This removable panel closes the back of a plate store's hood. A shovel carries items out through it to a nest behind, where a robot arm collects them.

Datum: middle of the hood's back, on the deck's top face; x to the right seen from the front, heights upward.
- The hood's back is 630 mm wide and 742 mm high
- M4 threads at x ±303 mm, heights 42, 372 and 702 mm, and at x 0, height 730 mm; the hood is welded, so they may be a little out of place
- Items up to 85.5 mm wide and 60 mm high pass at x 214.5 mm, their undersides 44 to 53 mm up; the shovel is 66 mm wide and runs down to 38 mm
- The nest's underside is 27 mm up, and the nest stands 2.4 mm behind the hood's rear face
- Hands hold the edges in service; the shop's tumbler takes 300 mm at most
- Ethanol wipes
- 100 a year

Only 2.4 mm separates the hood from the nest, so the panel is a flat 1.5 mm sheet with no folded rim. That leaves 0.9 mm, and the panel can be lowered in between hood and nest. It is laser-cut from DC01 and powder coated. At 742 mm it is too long for the tumbler, so its edges are chamfered on the router, where the screw holes hold it to the table. Left square, they could cut the hands that hold them, so the outline and the opening have a 0.3 mm chamfer on both faces; the router cuts the second with the panel turned over.

The opening is 136 mm wide, centred on the shovel's path. An 85.5 mm item has (136 − 85.5) / 2 = 25 mm free on each side. The lower edge is 27 mm above the deck, level with the nest's underside and 11 mm below the shovel's lowest run. The upper edge is at 219 mm.

Seven holes of 5.5 mm give the M4 screws 0.75 mm of play all round, which takes up the error of a welded hood. The side screws are 330 mm apart, and the one at the top centre holds the long upper edge.

CAD program (build123d, mm):

```python
"""Rear panel. The brief's datum lies at x 0, y 303.5, z 138 here; y runs to the rear."""

from math import cos, radians, sin
from build123d import *

BACK = (0, 1, 0)
CLEAR = {2: 2.4, 2.5: 2.9, 3: 3.4, 4: 4.5, 5: 5.5, 6: 6.6}


def polar(r, angle, about=(0, 0)):
    return about[0] + r * cos(radians(angle)), about[1] + r * sin(radians(angle))


def pair(x, *ys):
    return [(side * x, y) for side in (-1, 1) for y in ys]


HALF_W, HALF_D, SHEET = 315, 305, 1.5
PAN_TOP = 126
CHASSIS_T = 12
DECK = PAN_TOP + CHASSIS_T
HOOD_TOP = 880
PANEL_SCREWS, ROOF_SCREW = pair(303, 180, 510, 840), (0, 868)
GATE_W, GATE_Z = 136, (165, 357)
EDGE_CHAMFER = 0.3  # hands hold the edges
CENTRE = (-43, -40)
SWIVEL_R, SWIVEL_ANGLE = 355, 43.5
SWIVEL = polar(SWIVEL_R, SWIVEL_ANGLE, CENTRE)


def facing(origin, way):
    return Plane(origin, z_dir=way).location


def on_y(points, y, way):
    return [facing((x, y, z), way) for x, z in points]


def holes(places, d, depth=None):
    with Locations(*places):
        Hole(d / 2, depth)


with BuildPart() as panel:
    with BuildSketch(Plane.XZ.offset(-HALF_D)):
        with Locations((0, (DECK + HOOD_TOP) / 2)):
            RectangleRounded(2 * HALF_W, HOOD_TOP - DECK, 2)
        with Locations((SWIVEL[0], sum(GATE_Z) / 2)):
            RectangleRounded(GATE_W, GATE_Z[1] - GATE_Z[0], 5, mode=Mode.SUBTRACT)
    extrude(amount=SHEET)
    for side in (0, -1):  # the outline and the opening, on the front face and the rear
        chamfer(panel.edges().group_by(Axis.Y)[side], EDGE_CHAMFER)
    holes(on_y(PANEL_SCREWS + [ROOF_SCREW], HALF_D, BACK), CLEAR[4] + 1)

result = panel.part
```
